- The part is the rising column of a press manipulator, between the lift carriage and the swing drive; it travels 400 mm.
- Datum: column axis and the carriage's shelf.
- The swing drive's head rests 480 mm above the shelf. Flat rings, made to suit this part's bore, are welded into both ends and stand 0.5 mm proud so that they can be faced.
- Inside hangs an 80 mm square motor, its axis 66 mm off the column's; its rounded corners reach 112 mm from the column's axis.
- Outside, the column passes a 270 mm opening in the cabinet's lid, where a rubber lip wipes it. At least 8 mm must stay free all round.
- Loads in crashes: 5,100 N m of bending, 2,000 N m of torsion.
- Oil mist and metal dust. 150 a year.

Room decides this part, not strength. The motor's corners need a bore radius over 112 mm, and the lid's opening allows 127 mm outside. I take 250 mm outside with a 3.42 mm wall, which leaves about 9 mm inside and 10 mm outside.

At that diameter stresses are low. The section modulus is about π × 123.3² × 3.42 = 163,000 mm³, so 5,100 N m gives 31 MPa, and 2,000 N m of torsion gives 6 MPa in shear. Mild steel is ample and welds readily to the end rings.

A laser-cut blank is rolled and welded along one straight seam, with a 0.5 mm gap for the weld. The bead is ground flush outside, where the lip wipes, and inside at both ends, where the rings go in. This gives the diameter I want without a special tube. The length is 479 mm, 1 mm less than the distance between the faces, so that only the rings touch the neighbours. I cut no openings: the surface stays whole for the wiper, and cables go in through the ends.

The model, in CadQuery:

```python
"""Column tube. The origin is the middle of its lower end, 0.5 mm above the shelf."""

import cadquery as cq

TUBE_T = 3.42
COLUMN_Z = 500
COLUMN_D = 250
COLUMN_TOP = 1000
HEAD_T = 20
RING_PROUD = 0.5
TUBE_SEAM = 0.5
HEAD_Z = COLUMN_TOP - HEAD_T
TUBE_H = HEAD_Z - COLUMN_Z - 2 * RING_PROUD

# welded seam
seam = (
    cq.Workplane("XY")
    .polyline([(0, 0), (-COLUMN_D, TUBE_SEAM), (-COLUMN_D, -TUBE_SEAM)])
    .close()
    .extrude(TUBE_H)
)

tube = (
    cq.Workplane("XY")
    .circle(COLUMN_D / 2)
    .circle(COLUMN_D / 2 - TUBE_T)
    .extrude(TUBE_H)
    .cut(seam)
)

result = tube
```
